- The root of a robot's elbow fork: it turns on the upper arm's roll drive and carries two cheeks.
- Datum: the roll axis, with z = 0 on the drive's output face.
- Drive: 58 mm spigot, entering 1.5 mm. Six M6 screws on a 40 mm circle, put in from above; two 4 mm pins on 34 mm, at 67.5° and 247.5° from +x toward +y. The screws stand 45, 90 and 135° to both sides of a pin.
- An encoder's ring pulley, bore 84 and 8 wide, sits round the foot with its middle at z = 3.
- Cheeks: flat faces 76 mm apart (y = ±38). Each has M5 screws at x = ±20, z = 38 and 58, and 8 mm dowels at x = ±17, z = 48.
- A 6 mm cable comes up the axis and leaves toward +y between z = 26 and 60.
- Room: a round cover, 123 mm inside, which closes at z = 64.5 under the forearm's swing.
- Load: 230 N m bending at the neck when the elbow's brake stops the arm.
- Yearly need: 3.

Foot, neck and head share one axis, so the block is turned first; the mill then cuts the head's sides, the slot and the holes. 7075-T6 gives strong threads for the cheeks.

The foot is an 84 mm collar, 9 mm long, on which the ring pulley is bonded. Its web over the drive is 7.5 mm thick. A 52 mm pocket from above lets the six M6 heads and their key in, and gives the cable room to bend.

That pocket leaves the 60 mm neck a 4 mm wall. The cable's slot, 14 mm wide, cuts into it on one side. What remains has a section modulus of about 7,300 mm³, so 230 N m gives 32 MPa.

The head is 63 x 76 mm and 32 high, and ends at z = 64. The cheeks' threads are 12 mm deep, and dowels take the shear beside them.

The model, in OpenSCAD:

```openscad
// Elbow block. Here z = 0 is the elbow's axis, 202 mm above the drive's output face.

$fn = 192;
eps = 0.01;

UPPER_ARM = 495;  // shoulder to elbow
DOWEL_D = 8;
DOWEL_L = 16;
LEAD_IN = 0.4;  // chamfer on edges that enter or guide
ROOT_R = 1.5;   // radius in turned recesses

// Size 25 gear
spline_w = 10;
spline_m = 4;
cup_l = 22;
pin_d = 4;
pin_pcd = 34;
bore = 50;
race_w = 13;
out_pcd = 40;
out_clear = 6.6;  // M6
screws = 8;

CAN_FLANGE = 3;
SHIELD_FLANGE = 2;
SHIELD_SPIGOT = 3;
GEAR_START = CAN_FLANGE + SHIELD_FLANGE;
HUB_SHOULDER = 3;
SEAL_LAND = 8;
// output ring, its depth in the next link, that link's web
OUTPUT_T = 7.5;
OUTPUT_PILOT = 1.5;
WEB = 7.5;
CABLE_HOLE = 12;
COLLAR_SEAT = 84;
BLOCK_POCKET_D = 52;
CABLE_SLOT = 14;
TUBE_TOP = 225;

length = 60;
width = 76;
low = -170;  // underside
top = -138;
FORK_NECK_D = 60;
ELBOW_CABLE_SLOT = -176;
ELBOW_SCREWS = [for (x = [-20, 20], z = [-144, -164]) [x, z]];
ELBOW_DOWELS = [[-17, -154], [17, -154]];
SCREW_M = 5;
SCREW_PITCH = 0.8;

// Heights in the gear: the cup's face, the output face
cup = GEAR_START + SHIELD_SPIGOT + 0.5 + spline_m + spline_w + cup_l;
out = TUBE_TOP + cup + HUB_SHOULDER + race_w + OUTPUT_T - UPPER_ARM;

function arc(x, z, r, from, to) =
    [for (k = [0 : 18]) let (a = from + (to - from) * k / 18) [x + r * cos(a), z + r * sin(a)]];

// Outside corners get a lead-in, and those at the neck a radius.
module turned() {
    collar_r = COLLAR_SEAT / 2;
    neck_r = FORK_NECK_D / 2;
    block_r = ceil(norm([length, width])) / 2;
    rotate_extrude()
        polygon(concat(
            [
                [0, out - OUTPUT_PILOT],
                [collar_r - LEAD_IN, out - OUTPUT_PILOT],
                [collar_r, out - OUTPUT_PILOT + LEAD_IN],
                [collar_r, out + WEB - LEAD_IN],
                [collar_r - LEAD_IN, out + WEB]
            ],
            arc(neck_r + ROOT_R, out + WEB + ROOT_R, ROOT_R, 270, 180),
            arc(neck_r + ROOT_R, low - ROOT_R, ROOT_R, 180, 90),
            [
                [block_r - LEAD_IN, low],
                [block_r, low + LEAD_IN],
                [block_r, top - LEAD_IN],
                [block_r - LEAD_IN, top],
                [0, top]
            ]
        ));
}

// Goes down from the origin.
module hole(d, depth) {
    translate([0, 0, -depth])
        cylinder(d = d, h = depth + eps);
}

module blind_thread(m, pitch, depth) {
    hole(m, depth);
    hole(m - pitch, depth + 3 * pitch);
}

// Bore with a lead-in.
module seat(d, depth) {
    hole(d, depth);
    translate([0, 0, -2 * LEAD_IN])
        cylinder(r1 = d / 2 - LEAD_IN, r2 = d / 2 + LEAD_IN + eps, h = 2 * LEAD_IN + eps);
}

module slot(length, width, depth) {
    translate([0, 0, -depth])
        linear_extrude(depth + eps)
            hull()
                for (side = [-1, 1])
                    translate([side * (length - width) / 2, 0])
                        circle(d = width);
}

// A link's web on a drive's output ring: pilot, cable hole, screws and pins.
module output_seat() {
    turn = 540 / screws;
    translate([0, 0, out - OUTPUT_PILOT])
        rotate([180, 0, 0])
            seat(bore + SEAL_LAND, OUTPUT_PILOT);
    translate([0, 0, out + WEB]) {
        hole(CABLE_HOLE, WEB + eps);
        // At even steps round the circle, except in the two opposite places that the drive's pins take.
        for (k = [0 : screws - 1])
            if (k % (screws / 2) != 0)
                rotate([0, 0, turn + 360 * k / screws])
                    translate([out_pcd / 2, 0, 0])
                        hole(out_clear, WEB + eps);
        for (k = [0, 1])
            rotate([0, 0, turn + 180 * k])
                translate([pin_pcd / 2, 0, 0])
                    hole(pin_d, WEB + eps);
    }
}

// Places at an (x, z) point of the side at y = side * half, with z pointing outwards.
module on_side(half, point, side) {
    translate([point[0], side * half, point[1]])
        rotate([-90 * side, 0, 0])
            children();
}

// Threads and dowel holes for the cheeks of a fork.
module cheek_seats(half) {
    for (side = [-1, 1]) {
        for (p = ELBOW_SCREWS)
            on_side(half, p, side)
                blind_thread(SCREW_M, SCREW_PITCH, 2 * SCREW_M + 2);
        for (p = ELBOW_DOWELS)
            on_side(half, p, side)
                hole(DOWEL_D, DOWEL_L / 2 + 1);
    }
}

difference() {
    turned();

    translate([0, 0, low - eps])
        linear_extrude(top - low + 2 * eps)
            difference() {
                circle(length + width);
                square([length + 2 * ROOT_R, width], center = true);
            }

    translate([0, 0, top])
        seat(BLOCK_POCKET_D, top - out - WEB);

    translate([0, width / 2, top])
        rotate([0, 0, 90])
            slot(width, CABLE_SLOT, top - ELBOW_CABLE_SLOT + 6);

    output_seat();
    cheek_seats(width / 2);
}
```
